The frame holds the blades and jaw of a hand-lever bench shear and lets both halves of a sheet of any length pass; it bears 3 kN parting the blades, 12 kN in a clamp bolt and 250 N of hand pull 624 mm up, and 2,000 a year are needed. Measured back from the foot's front edge, up, and right of the midline between two M8 bench bolts (54 mm apart, 101 mm back), the lower blade's crown is at 70, 123, −7 mm, the jaw's 15 mm pivot at 87, 159, 22.5 mm, leaning 5° right, and the M8 clamp bolt enters the front 96 mm up, 23 mm left. The blade (105 × 29 × 11 mm, underside rising 4° rearward and 5° towards the cut, rear end skewed 10°, relieved 4.5 mm high under that end and chamfered 2 mm under its back) is set sideways by two M5 screws; the jaw's cheeks, 14 mm apart, swing 29.5° between solid stops, driven by a 14-tooth pinion (module 4, 25°) rolling at 108 mm centres from 25.5° above the pivot's level to 4° below, where the 15 mm radius boss round its bolt, on the right cheek, lands on the frame.

Both halves of the sheet must pass, so the frame can't have a back. I make the deck one rising turn, from the nose round to an upright fin, with a 22° cone under it that leads the cut strip down. That shape calls for a sand casting, and the seat's tension for ductile iron.

The fin is milled to 14 mm for the cheeks. Its front edge carries the sector, 40 teeth to the full circle, of which only four gaps are cut. A slope behind the fin stops the jaw when shut; the sector's rim serves as the other stop. The blade's recess has a 4 mm root radius, because clamp thrust and cutting force add up there, and a rear wall skewed like the blade.

A 9 mm front wall and a curved 12 mm rib carry the deck, with a 3 mm fillet where the rib meets it. The sole is relieved by 1 mm between four corner pads, so a hump under its middle can't rock it; on a twisted bench, the pad that stands clear needs a shim.

The model, in FreeCAD:

```python
"""Frame: x runs forward from the foot's front edge, y to the right, z up from the bench; the midline between the bench bolts is at y = 40."""

import FreeCAD as App
import Part
from FreeCAD import Vector
from math import acos, asin, atan2, cos, degrees, pi, radians, sin, tan

DRAFT, STOCK, SOLE_STOCK, PARTING_Y = 1.2, 2, 3.5, 19  # the frame's mould parts in the rib; its draft leaves a faint ridge on the front
FOOT_L, FOOT_W, FOOT_T, PAD, PAD_H = 115, 80, 10.5, 28, 1
BENCH_D, BENCH_X, BENCH_PITCH = 9, -101, 54  # clearance for M8 bench bolts
WALL_T, WALL_H, WALL_LEAN = 9, 102, 2.5
WALL_OUTLINE = [(2, -20, 2), (78, -20, 2), (50, 5, 30), (110, 103, -79.5), (28.5, 110, 2), (-5, 110, 2), (-2, 86, 5), (-60, 55, -60)]  # y, z, radius
RIB_T, RIB_ARC = 12, [(-88, 6), (-50, 35.5), (-25.5, 100)]  # x, z
RIB_ROOT = 3  # fillet under the deck
DECK = [
    (2, 31, 112.5, 87, 2, -8.5, 110.5, 92),
    (-20, 31, 117.5, 88, -20, -10.5, 114.5, 94),
    (-42, 31, 120.5, 89, -42, -20, 117.5, 97),
    (-64, 31, 121.5, 88, -64, -30, 119, 100),
    (-84, 31.5, 121.5, 88, -100, -34, 120, 104.5),
    (-94, 34, 123.5, 89, -139, -12, 124, 109.5),
    (-95, 43, 131, 95, -175, 53, 132, 100),
    (-91, 52, 137, 105, -163, 112, 136.5, 102),
    (-82, 56, 141, 117, -107, 134, 137, 117),
    (-60, 58, 149, 127, -58, 114, 146, 132),
    (-32, 60, 157, 136, -26, 92, 154, 139),
    (-8, 62, 159, 142.5, -6, 76, 156, 142.5),
]
DECK_DRAFT = 0.6  # inner edge and rim fall back by this, for the core under the deck
RAMP_APEX, RAMP_ANGLE, RAMP_R = (-82, 47, 132.5), 22, 12
RAMP_SIDE, RAMP_FLARE = 31.5, 5  # its side wall falls back from the line of the cut
PIVOT, HEAD_TILT = (-87, 62.5, 159), 5
FIN_T = 14
BORE = 15
REAR_R, FRONT_R = 13.5, 15  # bosses round the jaw's pivot and, on the right cheek, the pinion's bolt
OIL_D, OIL_ANGLE = 3, 160  # an oil hole leads to the jaw's pivot
SHEAR_Z, GAP = 26, 0.3  # the upper blade's face, and the gap to the lower one, set for the thickest sheet
MODULE, PINION_Z, SECTOR_Z, PRESSURE, ADDENDUM, BACKLASH, GAPS, PHASE = 4, 14, 40, 25, 3.5, 0.5, 4, -5
SPAN = MODULE * (PINION_Z + SECTOR_Z) / 2
SECTOR_TIP = MODULE * SECTOR_Z / 2 + ADDENDUM
OPEN = 21
STROKE = 25
STOP_SLOPE = 22
BEVEL = 10
LOWER_L, LOWER_W, LOWER_R, CROWN = 105, 29, 300, (17, -38.5)
LOWER_FRONT = 76.5
LOWER_T, BED_SLOPE = 11, 4  # the flat underside rises to the rear, which keeps the deck thick at the throat
SKEW = 10  # the lower blade's rear end is skewed, so that the clamp can't squeeze it toward the upper one
RECESS_ROOM, RECESS_RUN, RECESS_R, RECESS_ROOT = 2, 8, 5, 4  # round relief at the recess's corner
ADJUSTERS = [(12, -4.5, 30, 40), (52, -11, 12, 20)]  # ahead of and under the crown, blade to spot face, screw length
ADJUSTER_SPOT, ADJUSTER_THREAD = 7, 12  # thread length
CLAMP_W = 29
CLAMP_T = 8
CLAMP_LEAN = 5
CLAMP_ASIDE = 3.5
CLAMP_BOLT_DOWN = 15
CLAMP_TAP, CLAMP_DRILL = 37, 39.5  # depths from under the bolt's head

X, Y, Z = Vector(1, 0, 0), Vector(0, 1, 0), Vector(0, 0, 1)


def spoke(radius, angle):
    return Vector(radius * cos(radians(angle)), radius * sin(radians(angle)), 0)


def at(x, y, z, axis=Z, angle=0):
    return App.Placement(Vector(x, y, z), App.Rotation(axis, angle))


RATIO = PINION_Z / SECTOR_Z
NOSE = [spoke(1, angle) + Vector(0, 0, tan(radians(WALL_LEAN))) for angle in (DRAFT, -DRAFT)]  # the pedestal's front
HEAD = at(*PIVOT, X, 90 - HEAD_TILT)
SEAT = HEAD * at(CROWN[0], CROWN[1], SHEAR_Z + GAP, X, BEVEL)  # the crown of the lower edge
BED = SEAT * at(0, 0, 0, Z, -BED_SLOPE)  # the lower blade and its recess
LOWER_REAR, LOWER_DROP = LOWER_FRONT - LOWER_L, LOWER_R - (LOWER_R**2 - LOWER_FRONT**2) ** 0.5
CLAMP = (
    SEAT
    * at(LOWER_FRONT, -LOWER_DROP, CLAMP_ASIDE + CLAMP_W / 2, Z, CLAMP_LEAN - 90)
    * at(0, 0, 0, X, -90)
)  # x down the clamp, z out
CLAMP_BOLT = CLAMP * at(CLAMP_BOLT_DOWN, 0, CLAMP_T)
ADJUSTER_TIPS = [SEAT * at(x, y, LOWER_W) for x, y, _, _ in ADJUSTERS]
FIN_OIL = HEAD * at(0, 0, 0, Z, OIL_ANGLE) * at(REAR_R, 0, 0, Y, 90)
SECTOR_GAPS = [OPEN - PHASE * RATIO - k * 360 / SECTOR_Z for k in range(GAPS)]
REAR_BOSS = (0, 0, REAR_R)
STOP = at(*spoke(SPAN, OPEN - STROKE), Z, -STOP_SLOPE) * at(0, -FRONT_R, 0)  # on the slope, under the pinion's bolt when the jaw is shut
RIDGE = STOP.multVec(Vector(-52, -15, 0))
SLOPE_END = STOP.multVec(Vector(0, 10.5, 0))
FIN_OUTLINE = [REAR_BOSS, (21, -7, -6.5), (31, -22.5, 3), (81, -16, 3), (0, 0, SECTOR_TIP + STOCK), (68, 45.5, 4), (71, 74.5, -25), (39, 58.5, 8.5), (68, -8, 80)]
FIN_FACE = [(0, 5, 20), (36, -8, 20), (85, -8, 20), (85, 60, 20), (0, 60, 20)]  # faced areas on the fin's left side
FIN_BACK = [(-8, -3.5, 10.5), (0, -3.5, 10.5), (RIDGE.x, RIDGE.y, -15), (SLOPE_END.x, SLOPE_END.y, 10.5), (95, 70, 10.5), (-8, 70, 10.5)]  # and on its right, with the stop's slope


def tangent_arc(start, way, end):
    """An arc that leaves its start along the given way."""
    chord = end - start
    along, way = Vector(chord).normalize(), Vector(way).normalize()
    lead = way.dot(along)
    middle = (start + end) * 0.5 + (way - along * lead) * (chord.Length / 2 / (1 + lead))
    return Part.Arc(start, middle, end).toShape()


def belt(rounds):
    """Draw the outline of a row of rounds that are joined by tangents."""
    tangents = []
    for (x0, y0, r0), (x1, y1, r1) in zip(rounds, rounds[1:] + rounds[:1]):
        way = degrees(atan2(y1 - y0, x1 - x0) + asin((r0 - r1) / Vector(x1 - x0, y1 - y0, 0).Length))
        tangents.append((Vector(x0, y0, 0) + spoke(r0, way - 90), Vector(x1, y1, 0) + spoke(r1, way - 90)))
    edges = []
    for (start, end), (onward, _) in zip(tangents, tangents[1:] + tangents[:1]):
        edges += [Part.makeLine(start, end), tangent_arc(end, end - start, onward)]
    return Part.Wire(edges)


def rounded(corners, radii):
    """Draw a polygon with a radius for each corner; 0 leaves it sharp."""
    ends = []
    for before, corner, after, radius in zip(corners[-1:] + corners[:-1], corners, corners[1:] + corners[:1], radii):
        back, on = (before - corner).normalize(), (after - corner).normalize()
        run = radius / tan(back.getAngle(on) / 2)  # from the corner to the ends of its fillet
        ends.append((corner + back * run, corner + on * run))
    edges = []
    for (_, start), (end, onward) in zip(ends, ends[1:] + ends[:1]):
        edges.append(Part.makeLine(start, end))
        if (onward - end).Length > 1e-7:
            edges.append(tangent_arc(end, end - start, onward))
    return Part.Wire(edges)


def inset(corners, depth):
    """Move the sides of an anticlockwise polygon inward."""
    moved = []
    for before, corner, after in zip(corners[-1:] + corners[:-1], corners, corners[1:] + corners[:1]):
        a, b = (corner - before).normalize(), (after - corner).normalize()
        moved.append(corner + Vector(-a.y - b.y, a.x + b.x, 0) * (depth / (1 + a.dot(b))))
    return moved


def placed(shape, placement):
    shape.Placement = placement
    return shape


def prism(outline, height, placement):
    return placed(Part.Face(outline).extrude(Vector(0, 0, height)), placement)


def drafted(outline, end, height, placement):
    """A solid with flat and conical sides from an outline to its inset end."""
    end = end.translated(Vector(0, 0, height))
    faces = [Part.Face(outline), Part.Face(end)]
    for low, high in zip(outline.Edges, end.Edges):
        a, b = [low.valueAt(p) for p in low.ParameterRange]
        d, c = [high.valueAt(p) for p in high.ParameterRange]
        if isinstance(low.Curve, Part.Circle):
            sweep = degrees(low.LastParameter - low.FirstParameter)
            faces.append(Part.makeLine(a, d).revolve(low.Curve.Center, low.Curve.Axis, sweep))
        else:
            faces.append(Part.Face(Part.makePolygon([a, b, c, d, a])))
    return placed(Part.Solid(Part.Shell(faces)), placement)


def tooth_gap(teeth, start, tip):
    """One gap about +x: a full round root, and from the radius start two involute flanks of three arcs each."""
    pressure = radians(PRESSURE)
    base = MODULE * teeth / 2 * cos(pressure)
    half = (pi / 2 + BACKLASH / 2 / MODULE) / teeth - tan(pressure) + pressure
    radii = [start + (tip + 0.5 - start) * k for k in (0, 0.2, 0.55, 1)]
    points = [spoke(r, degrees(half + tan(acos(base / r)) - acos(base / r))) for r in radii]
    way = spoke(1, degrees(half + tan(acos(base / start))))
    root = tangent_arc(points[0], way * -1, Vector(points[0].x, -points[0].y, 0))
    flank = []
    for a, b in zip(points, points[1:]):
        flank.append(tangent_arc(a, way, b))
        along = (b - a).normalize()
        way = along * (2 * way.dot(along)) - way
    end = points[-1]
    mouth = Part.makePolygon([end, Vector(tip + 3, end.y, 0), Vector(tip + 3, -end.y, 0), Vector(end.x, -end.y, 0)])
    return Part.Wire([*flank, *mouth.Edges, *[edge.mirror(Vector(), Y) for edge in reversed(flank)], root])


SECTOR_GAP = tooth_gap(SECTOR_Z, 77.1, SECTOR_TIP)


def deck_section(x0, y0, top0, bottom0, x1, y1, top1, bottom1):
    fall = Vector(x1 - x0, y1 - y0, 0).normalize() * DECK_DRAFT
    corners = [Vector(x0, y0, top0), Vector(x1, y1, top1), Vector(x1, y1, bottom1) - fall, Vector(x0, y0, bottom0) + fall]
    face = Part.Face(Part.makePolygon(corners + corners[:1]))
    return rounded([vertex.Point for vertex in face.OuterWire.OrderedVertexes], [1.5] * 4)


def seams(body, *parts):
    """The edges of a body along which the surfaces of its parts cross."""
    skins = [Part.Compound(part.Faces) for part in parts]

    def on_all(edge):
        first, last = edge.ParameterRange
        middle = Part.Vertex(edge.valueAt((first + last) / 2))
        return all(middle.distToShape(skin)[0] < 0.01 for skin in skins)

    return [edge for edge in body.Edges if not edge.Degenerated and on_all(edge)]


def rod(placement, radius, length):
    """A round cutter along the placement's z."""
    return prism(Part.Wire([Part.makeCircle(radius)]), length, placement)


def frame_casting():
    """The frame as it leaves the sand, with stock under the foot and on the fin."""
    parting, lean = Vector(0, PARTING_Y, 0), tan(radians(WALL_LEAN))
    upright = at(0, PARTING_Y, 0, X, 90)  # x forward, y up, z to the left
    # foot, front wall and rib: one half, mirrored, then trimmed to the wall's outline
    corners = [
        Vector(-FOOT_L, -SOLE_STOCK, 0),
        Vector(SOLE_STOCK * lean, -SOLE_STOCK, 0),
        Vector(-WALL_H * lean, WALL_H, 0),
        Vector(-WALL_T - WALL_H * lean, WALL_H, 0),
        Vector(-WALL_T, FOOT_T, 0),
        Vector(-FOOT_L, FOOT_T, 0),
    ]
    fall = FOOT_W * tan(radians(DRAFT))
    side = drafted(
        rounded(corners, [0, 0, 0, 0, 4, 0]),
        rounded(inset(corners, fall), [0, 0, 0, 0, 4 + fall, 0]),
        FOOT_W,
        upright,
    )
    low, middle, high = [Vector(x, z, 0) for x, z in RIB_ARC]
    back = Part.makePolygon([high, Vector(-WALL_T, high.y, 0), Vector(-WALL_T / 2, low.y, 0), low])
    rib = prism(Part.Wire([Part.Arc(low, middle, high).toShape(), *back.Edges]), RIB_T / 2, upright)
    rib = rib.makeFillet(
        4,
        [e for e in rib.Edges if isinstance(e.Curve, Part.Circle) and e.CenterOfMass.y < PARTING_Y - 1],
    )
    half = side.fuse(rib).removeSplitter()
    half = half.makeFillet(
        3,
        [e for e in seams(half, side, rib) if e.CenterOfMass.z < WALL_H - 10 and e.CenterOfMass.y < PARTING_Y - 0.1],
    )
    casting = half.fuse(half.mirror(parting, Y)).removeSplitter()
    outline = prism(belt(WALL_OUTLINE), 4 * FOOT_L, at(-2 * FOOT_L, 0, 0, Vector(1, 1, 1), 120))
    trimmed = casting.common(outline)
    casting = trimmed.makeFillet(
        2,
        [e for e in seams(trimmed, casting, outline) if 0 <= e.CenterOfMass.z <= WALL_H - 2],
    )
    # spiral deck, blended into the rib, and flush with the wall at the nose
    rib = rib.fuse(rib.mirror(parting, Y)).removeSplitter()
    spiral = Part.makeLoft([deck_section(*row) for row in DECK], True, False, False, 8)
    deck = rib.fuse(spiral)
    deck = deck.makeFillet(RIB_ROOT, seams(deck, rib, spiral))
    for normal in NOSE:
        deck = deck.cut(Part.makeCylinder(2 * FOOT_L, FOOT_L, parting, normal))
    ramp_h = FOOT_L * tan(radians(RAMP_ANGLE))
    ramp = Part.makeCone(FOOT_L, 0, ramp_h, Vector(*RAMP_APEX) - Vector(0, 0, ramp_h), Z)
    ramp = ramp.cut(
        Part.makeCylinder(2 * FOOT_L, 2 * FOOT_L, Vector(RAMP_APEX[0], RAMP_SIDE, 0), spoke(1, RAMP_FLARE - 90))
    )
    ramp = ramp.makeFillet(
        RAMP_R,
        [e for e in ramp.Edges if not e.Degenerated and isinstance(e.Curve, Part.Hyperbola)],
    )
    casting = casting.fuse(deck.cut(ramp))
    # fin
    fin_t = FIN_T + 2 * STOCK
    fall = fin_t * tan(radians(DRAFT))
    fin = drafted(
        belt(FIN_OUTLINE),
        belt([(x, y, r - fall) for x, y, r in FIN_OUTLINE]),
        fin_t,
        HEAD * at(0, 0, -fin_t / 2),
    )
    whole = casting.fuse(fin)
    roots = sorted(seams(whole, casting, fin), key=lambda e: e.CenterOfMass.x)[:-1]  # all but the foremost
    return whole.makeFillet(2, roots)


def recess():
    """The lower blade's seat, seen from above; a relief clears the blade's corner."""
    corner = Vector(LOWER_REAR, -LOWER_W, 0) - spoke(RECESS_ROOM / cos(radians(SKEW)), 90 - SKEW)
    far, front = corner + spoke(LOWER_W + RECESS_RUN, 90 - SKEW), LOWER_FRONT + 2 * RECESS_R
    outline = rounded(
        [corner, Vector(front, corner.y, 0), Vector(front, far.y, 0), far],
        [RECESS_R, 0, 0, RECESS_R],
    )
    plan = Part.Face(outline).extrude(Vector(0, 0, LOWER_T + 10))
    centre = corner + spoke(RECESS_R - 0.5, 45 - SKEW / 2)
    relief = Part.makeCylinder(RECESS_R, LOWER_T + 10, centre)
    return [
        pocket.makeFillet(RECESS_ROOT, [e for e in pocket.Edges if e.BoundBox.ZMax < 1])
        for pocket in (plan, relief)
    ]


frame = frame_casting()
# sole, relieved between four pads, and bench holes
frame = frame.cut(Part.makeBox(4 * FOOT_L, 4 * FOOT_L, FOOT_T, Vector(-2 * FOOT_L, -2 * FOOT_L, -FOOT_T)))
frame = frame.cut(Part.makeBox(FOOT_L - 2 * PAD, 2 * FOOT_W, 2 * PAD_H, Vector(PAD - FOOT_L, -FOOT_W / 2, -PAD_H)))
frame = frame.cut(Part.makeBox(2 * FOOT_L, FOOT_W - 2 * PAD, 2 * PAD_H, Vector(-1.5 * FOOT_L, PAD, -PAD_H)))
for y in (FOOT_W / 2 - BENCH_PITCH / 2, FOOT_W / 2 + BENCH_PITCH / 2):
    frame = frame.cut(Part.makeCylinder(BENCH_D / 2, 3 * FOOT_T, Vector(BENCH_X, y, -1.5 * FOOT_T)))
# both faces of the fin
frame = frame.cut(prism(belt(FIN_FACE), STOCK + 1, HEAD * at(0, 0, FIN_T / 2)))
frame = frame.cut(prism(belt(FIN_BACK), -60, HEAD * at(0, 0, -FIN_T / 2)))
# sector and rear pivot
depth = FIN_T + 2 * (STOCK + 0.2)
wedge = Part.makePolygon([Vector(), spoke(120, -15), spoke(120, 42), Vector()])
sector = Part.Face(wedge).extrude(Vector(0, 0, depth)).cut(Part.makeCylinder(SECTOR_TIP, depth))
gap = Part.Face(SECTOR_GAP).extrude(Vector(0, 0, depth))
for angle in SECTOR_GAPS:
    sector = sector.fuse(gap.rotated(Vector(), Z, angle))
fin_side = HEAD * at(0, 0, -depth / 2)
frame = frame.cut(placed(sector, fin_side))
frame = frame.cut(rod(fin_side, BORE / 2, depth))
frame = frame.cut(rod(FIN_OIL, OIL_D / 2, -REAR_R))
# blade seat, adjusters and clamp bolt
floor = BED * at(0, -LOWER_T, 0, X, -90)
for pocket in recess():
    frame = frame.cut(placed(pocket, floor))
for tip, (_, _, spot, _) in zip(ADJUSTER_TIPS, ADJUSTERS):
    spot_face = tip * at(0, 0, spot)
    frame = frame.cut(rod(spot_face, ADJUSTER_SPOT / 2, 10)).cut(rod(spot_face, 2.5, -spot))
    if spot > ADJUSTER_THREAD:
        frame = frame.cut(rod(spot_face, 2.75, ADJUSTER_THREAD - spot))
frame = frame.cut(rod(CLAMP_BOLT, 4, -CLAMP_TAP)).cut(rod(CLAMP_BOLT, 3.4, -CLAMP_DRILL))

result = frame.removeSplitter()
Part.show(result)
```
